- Purpose: hold the rear ends of three planet pins in a hip drive's gearbox, so that the pins do not hang from the carrier alone.
- Datum: the gearbox axis, and the plane in which the carrier's three posts end.
- Posts: 9 mm across, on a radius of 16.8 mm, at 60°, 180° and 300°, tapped M2.5.
- Pins: 6 mm hardened steel with 0.6 mm chamfers, on a radius of 13.5 mm, at 0°, 120° and 240°. They end 2 mm behind the plane and must not move further back.
- A wheel turns behind. Its web is 3.2 mm from the plane. Its 13 mm hub comes within 0.2 mm of the plane, and its rim starts at a radius of 26.2 mm.
- Load: 657 N on each pin at peak torque, shared with the carrier.
- The pins must line up in both pieces.
- Grease bath; 1,000 sets a year; low mass counts.

The wheel leaves 3.2 mm behind the posts, so the plate is 2.5 mm thick and its screws are countersunk from the back. Nothing then stands into the 0.7 mm that remains.

The outline runs from pin to post in links 9 mm wide, as wide as the posts. The open middle saves mass and lets the wheel's 13 mm hub through.

Each pin's seat is 5.97 mm, a 0.03 mm press, and ends on a 0.5 mm step with a 4 mm hole. The step stops the pin from moving back. The reamer stops 0.5 mm short of it, where the pin's chamfer needs no seat. About 1.1 mm of seat carries load. Even if the plate took the full 657 N, the pressure would be 657 / (1.1 × 6) = 100 MPa, which 7075 bears well.

The plate is milled with undersized pilots. It is then screwed to its carrier, and one stroke of the reamer sizes both, so the pins line up. The two stay a pair. The plate fits its posts in three ways, so both pieces are marked at one post before reaming, and go back together as they were reamed.

The part in CadQuery (millimetres):

```python
"""Carrier plate.

Z is the gearbox axis and points forward, to the posts. z = 0 is the plate's back; the posts end at z = 2.5, on its front.
"""

import math
import cadquery as cq

MODULE = 0.5
SUN_TEETH, PLANET_TEETH, PLANETS = 17, 37, 3
PLANET_ORBIT = MODULE * (SUN_TEETH + PLANET_TEETH) / 2
PRESS = 0.03
POST_D = 9
POST_R = 16.8
PLATE_THICKNESS = 2.5
PLATE_FLOOR = 0.5
PLATE_HOLE_D = 4
PLATE_SCREW = 2.5
REAM_SHORT = 0.5  # the reamer stops so far over the plate's steps, within the pins' chamfers
NEEDLE_BEARING_BORE = 6  # shaft diameter, inside the needles
CLEARANCE = {2: 2.4, 2.5: 2.9, 3: 3.4, 4: 4.5}
SUNK_HEAD = {2: (4.5, 1.3), 2.5: (5.6, 1.5)}  # ISO 10642: head, key
PILOT = 0.2  # a reamed hole is drilled so much smaller, and 0.5 deeper


def polar(r, angle, centre=(0, 0)):
    return centre[0] + r * math.cos(math.radians(angle)), centre[1] + r * math.sin(math.radians(angle))


PLANET_ANGLES = [k * 360 / PLANETS for k in range(PLANETS)]
PLANET_PLACES = [polar(PLANET_ORBIT, angle) for angle in PLANET_ANGLES]
POST_PLACES = [polar(POST_R, angle + 180 / PLANETS) for angle in PLANET_ANGLES]
PLANET_PIN_SEAT, PLANET_PIN_PILOT = NEEDLE_BEARING_BORE - PRESS, NEEDLE_BEARING_BORE - PILOT

corners = [place for pair in zip(PLANET_PLACES, POST_PLACES) for place in pair]
window = (
    cq.Workplane("XY")
    .polyline(corners)
    .close()
    .offset2D(-POST_D)
    .offset2D(POST_D / 2)
    .extrude(PLATE_THICKNESS)
)
plate = (
    cq.Workplane("XY")
    .polyline(corners)
    .close()
    .offset2D(POST_D / 2)
    .extrude(PLATE_THICKNESS)
    .cut(window)
)
plate = (
    plate.faces(">Z")
    .workplane(origin=(0, 0, 0))
    .pushPoints(PLANET_PLACES)
    .cboreHole(PLATE_HOLE_D, PLANET_PIN_PILOT, PLATE_THICKNESS - PLATE_FLOOR)
    .pushPoints(PLANET_PLACES)
    .cskHole(PLANET_PIN_SEAT, PLANET_PIN_SEAT + 2 * 0.3, 90, depth=PLATE_THICKNESS - PLATE_FLOOR - REAM_SHORT)
)
plate = (
    plate.faces("<Z")
    .workplane(origin=(0, 0, 0))
    .pushPoints(POST_PLACES)
    .cskHole(CLEARANCE[PLATE_SCREW], SUNK_HEAD[PLATE_SCREW][0], 90)
)

result = plate
```
